A positioning antenna, 28 mm in diameter and 64 mm high, has to stand on a robot's shoulder and see the sky over a flat satellite antenna whose top is 567 mm above the ground. Design the piece between it and its bracket, a 2 mm steel shelf at 533 mm with a 12 mm cable hole on the antenna's axis. The shelf is flat for 23 mm inward of that axis. The antenna has a 5/8-11 stud 12 mm long, and its thin coaxial lead leaves through the stud's end. Branches may catch the antenna's tip with 100 N. It lives outdoors, and 20 are needed a year.

The antenna's foot must clear 567 mm, so the post has to be more than 34 mm high. I make it 43, which puts the foot at 576.

It is sawn from 28 mm square 6061 bar, as wide as the antenna and 9 mm short of the end of the shelf's flat. Square bar needs no turning, and its corners leave room for screws beside the bore. A 13.5 mm hole runs right through for the lead. That is also the tapping size for 5/8-11, so the top 16 mm is simply threaded, 4 mm deeper than the stud.

From below, two M4 holes 11 mm deep lie on a diagonal, 9.5 mm off both centrelines. They keep 4.7 mm of metal to the bore. A branch at the tip gives 100 N x 107 mm = 10.7 N m, or about 440 N on the more heavily loaded screw, which an M4 carries easily.

CAD program (CadQuery, mm):

```python
"""Antenna post. z = 0 is its foot, on the shelf 533 mm above the ground."""

import cadquery as cq

POST_W = 28
POST_H = 43
POST_R = 2
POST_SCREW = 9.5
POST_TAP = 11
POST_THREAD = 15.875
POST_BORE = 13.5
POST_THREAD_L = 16
POST_SCREWS = [(-POST_SCREW, -POST_SCREW), (POST_SCREW, POST_SCREW)]

post = (
    cq.Workplane("XY")
    .box(POST_W, POST_W, POST_H, centered=(True, True, False))
    .edges("|Z")
    .fillet(POST_R)
    .faces(">Z")
    .workplane()
    .cboreHole(POST_BORE, POST_THREAD, POST_THREAD_L)
    .copyWorkplane(cq.Workplane("XY"))
    .pushPoints(POST_SCREWS)
    .circle(4 / 2)
    .cutBlind(POST_TAP)  # tapped M4
)

result = post
```
